Four lifting screws stand a quarter turn apart round one large gear, which turns them together. Each screw needs a pinion: 800 a year.

The large gear has 116 teeth, module 2, 20 degrees, and its axis is 140 mm from each screw. Measured up from the washer that the pinion sits on, its teeth lie from 5.5 to 21.5 mm. The screw has a 15 mm seat with a 5 mm key and a shoulder 22.5 mm above the washer, which clamps the pinion. Screw heads round the bearing below rise to 3.7 mm, outside a radius of 15 mm.

When everything is in mesh, all four keys must point the same way, so that the screws are interchangeable and the platform stays level. Torque is up to 10 N m on one screw at a stall, at 150 rpm at most. Grease is renewed rarely, by brush.

The centre distance fixes the tooth count: 2 x 140/2 - 116 = 24. The blank is turned from 42CrMo4, then hobbed and broached. The teeth are induction-hardened because grease will be scarce, and the bore is ground afterwards.

The teeth are 18 mm wide and overlap the gear by 1 mm at each face, so small height errors cost no contact. Below them a hub of 24 mm diameter and 4.5 mm height lifts the teeth 0.8 mm clear of the screw heads. Hub and teeth together fill the 22.5 mm to the shoulder.

The keyway lies under a tooth, where the wall is thickest. It also solves the clocking. A quarter turn is 29 teeth on the gear and 6 on the pinion, both whole numbers, so four identical pinions mesh with their keys all one way.

At 10 N m the tooth force is 10/0.024 = 417 N, about 40 MPa at the tooth root.

The model, in FreeCAD:

```python
"""Screw pinion. The keyway lies under a tooth; the four go into mesh with their keys all pointing one way."""

import math

import FreeCAD as App
import Part
from FreeCAD import Vector

SIDES = (-1, 1)  # left, right
Z = Vector(0, 0, 1)
BOTTOM = 25
BASE_T = 8
BASE_Z = BOTTOM + BASE_T
KEY_W = 5
MODULE = 2
BACKLASH = 0.1
SCREW_TEETH = 24
GEAR_Z = 60
PINION_T = 18
SCREW_HUB_D = 24
LIFT_BASE_T = 20
LIFT_BASE_Z = BASE_Z + LIFT_BASE_T
SCREW_BEARING = (15, 35, 15.9)
SUPPORT_T = 1.5
SCREW_HUB = GEAR_Z - 1 - LIFT_BASE_Z - SUPPORT_T
KEYWAY = 2.3


def spur(teeth, z=0, tip=None):
    """An involute gear of 20 degrees pressure angle, with a tooth on +x."""
    pitch_r, pressure = MODULE * teeth / 2, math.radians(20)
    base, root, tip = pitch_r * math.cos(pressure), pitch_r - 1.25 * MODULE, tip or pitch_r + MODULE
    roll = lambda r: math.tan(math.acos(min(base / r, 1))) - math.acos(min(base / r, 1))
    half = lambda r: (math.pi * MODULE / 2 - BACKLASH) / (2 * pitch_r) + roll(pitch_r) - roll(r)
    polar = lambda r, a: Vector(r * math.cos(a), r * math.sin(a), z)
    radii = [max(base, root) + (tip - max(base, root)) * f for f in (0, 0.1, 0.3, 0.6, 1)]
    step = 2 * math.pi / teeth
    flanks = []
    for side in SIDES:
        curve = Part.BSplineCurve()
        curve.interpolate([polar(r, side * half(r)) for r in radii])
        flank = [curve.toShape()]
        if root < base:
            line = Part.LineSegment(polar(root, side * half(base)), polar(base, side * half(base)))
            flank = [line.toShape()] + flank
        flanks.append(flank)
    top = Part.Arc(polar(tip, -half(tip)), polar(tip, 0), polar(tip, half(tip))).toShape()
    gap = Part.Arc(polar(root, half(root)), polar(root, step / 2), polar(root, step - half(root))).toShape()
    tooth = flanks[0] + [top] + flanks[1][::-1] + [gap]
    edges = [edge.rotated(Vector(0, 0, 0), Z, 360 * k / teeth) for k in range(teeth) for edge in tooth]
    return Part.Face(Part.Wire(edges))


def keyed_bore(bore, depth):
    """A bore with a keyway to DIN 6885 on +x."""
    keyway = Part.makeBox(bore / 2 + KEYWAY, KEY_W, depth, Vector(0, -KEY_W / 2, 0))
    return Part.makeCylinder(bore / 2, depth).fuse(keyway)


pinion = Part.makeCylinder(SCREW_HUB_D / 2, SCREW_HUB)
pinion = pinion.fuse(spur(SCREW_TEETH, SCREW_HUB).extrude(Z * PINION_T))
pinion = pinion.cut(keyed_bore(SCREW_BEARING[0], SCREW_HUB + PINION_T)).removeSplitter()

result = pinion
Part.show(result)
```
